A swinging strap guide must stay free while the screw through its pivot is fully tight. This piece makes that possible.

Along the screw, from the seat in the tool's body (mm):
- at the pivot, the rear of the stack of guide and width ring must stay 1.85 from the seat, whichever of the two lies behind
- guide and width ring together take up 8.25; their bores are 6.5 and 6.6
- a cover plate is clamped at 10.16

The screw is M4. The guide swings 35 degrees, a few times per strap, under light side load. The ring is moved from one side of the guide to the other when the strap width changes, so both must slide off toward the plate. Weekly oil; 2,000 a year.

The screw's clamping force should run through a solid sleeve, past the guide. The bush is therefore 10.16 mm long and is pinched between seat and plate.

A flange 1.81 mm thick keeps the guide off the body. It leaves 8.35 mm for a stack of 8.25 mm, so the guide has 0.1 mm of end play however hard the screw is tightened. The flange is 9.5 mm across, which gives the guide a flat shoulder to lean on. It is only at the body end, so guide and ring slide off the front.

The body is 6.42 mm in diameter, 0.08 mm under the guide's bore, and the hole is 4.2 mm for the M4 screw. The load is light and the motion slow, so free-cutting steel 11SMnPb30 will do. It is turned from bar in one setting and blackened.

CAD program (CadQuery, mm):

```python
"""Guide bush."""

import cadquery as cq

RUN = 0.04
MID = 21
PATH_W = 19.3
PLATE_T = 3.04
WHEEL_Y = 13.2
BUSH_D = 6.5
FLANGE_D = 9.5
PATH_Y = MID - PATH_W / 2

bore, r, flange, length = 2.1, BUSH_D / 2 - RUN, WHEEL_Y - PATH_Y - RUN, WHEEL_Y - PLATE_T

bush = (
    cq.Workplane("XY")
    .circle(FLANGE_D / 2)
    .extrude(flange)
    .union(cq.Workplane("XY").circle(r).extrude(length))
    .faces(">Z")
    .workplane()
    .hole(2 * bore)
)

result = bush
```
